- Top deck of a six-rotor drone's hub: it ties six arm clamps together and carries the flight electronics.
- Datum: hub centre, x along arm 1, nose toward -y. Arms every 60°.
- Each clamp has a flat top with four M4 threads, 64 and 98 mm out along the arm and 19.5 mm to either side.
- Eight M3 posts stand below at (±30, -140), (±96, -48), (±96, 46) and (±36, 150).
- Three M3 compass posts stand above at (0, -57) and (±12, -84).
- A flight controller, 48 x 72 mm, sits in the middle, long side along y. Six throttle leads pass down beside it through grommets for 20 mm holes. A light's lead needs a 7 mm hole at (0, 150).
- At full thrust each clamp pushes inward with 1.1 kN.
- The canopy is 216 mm wide inside at the arms and narrows to nose and tail.
- 300 a year, outdoors under the canopy.

The plate works in its own plane, so thin sheet is enough as long as it does not buckle. I choose 1.5 mm 6061-T6. Across one clamp's 48 mm, less two 4.5 mm holes, there are 58 mm² of metal: 1.1 kN makes 19 MPa. Pushed from all sides, the sheet would buckle long before it yields. Between the inner screws lies a disc of about 64 mm radius, on which six times 1.1 kN makes 11 MPa. Such a disc buckles at 15 MPa if its rim can tilt freely and at 52 MPa if the rim is held flat. The screws hold it down on the clamps' flat tops, so it lies well above the lower figure, even with the windows near its rim.

It is a flat outline with round holes, so a laser cuts it in one go and no tool has to be paid for. The outline is 210 x 310 mm, cut off at nose and tail to follow the canopy, with 8 mm corners.

The clamp holes are 4.5 mm and the post holes 3.4 mm, which leaves play to line up 24 clamp screws and 8 post screws at once. Three 20 mm windows at (0, 54) and (±47, -27) let the throttle leads down. They lie in the gaps between clamps and clear of the controller, and each serves two arms.

CAD program (CadQuery, mm):

```python
"""Upper plate."""

import math

import cadquery as cq

ARMS = 6
M3_CLEAR, M4_CLEAR = 3.4, 4.5
PLATE_T = 1.5
UPPER_PLATE = [(42, -150), (105, -112), (105, 132), (62, 160)]
ROOT_R = 81
ROOT_HOLES = [(x, y) for x in (-17, 17) for y in (-19.5, 19.5)]
ARM_ANGLES = [2 * math.pi / ARMS * k for k in range(ARMS)]
CLAMP_HOLES = [
    ((ROOT_R + x) * math.cos(a) - y * math.sin(a), (ROOT_R + x) * math.sin(a) + y * math.cos(a))
    for a in ARM_ANGLES
    for x, y in ROOT_HOLES
]
POSTS = [(s * x, y) for s in (1, -1) for x, y in ((30, -140), (96, -48), (96, 46), (36, 150))]
WINDOW_D, WINDOWS = 20, [(0, 54), (-47, -27), (47, -27)]
LIGHT_HOLE, LIGHT_HOLE_D = (0, 150), 7
MAST_Y = -72
COMPASS_FEET = [(0, 15), (12, -12), (-12, -12)]  # unevenly spaced, so that the compass fits only facing the nose
MASTS = [(x, MAST_Y + y) for x, y in COMPASS_FEET]


def both_sides(half):
    return half + [(-x, y) for x, y in reversed(half)]


holes = [(WINDOW_D, WINDOWS), (M3_CLEAR, MASTS)]

plate = cq.Workplane("XY").polyline(both_sides(UPPER_PLATE)).close().extrude(PLATE_T).edges("|Z").fillet(8)

for diameter, spots in [(M4_CLEAR, CLAMP_HOLES), (M3_CLEAR, POSTS), (LIGHT_HOLE_D, [LIGHT_HOLE]), *holes]:
    plate = plate.faces(">Z").workplane(origin=(0, 0, 0)).pushPoints(spots).hole(diameter)

result = plate
```
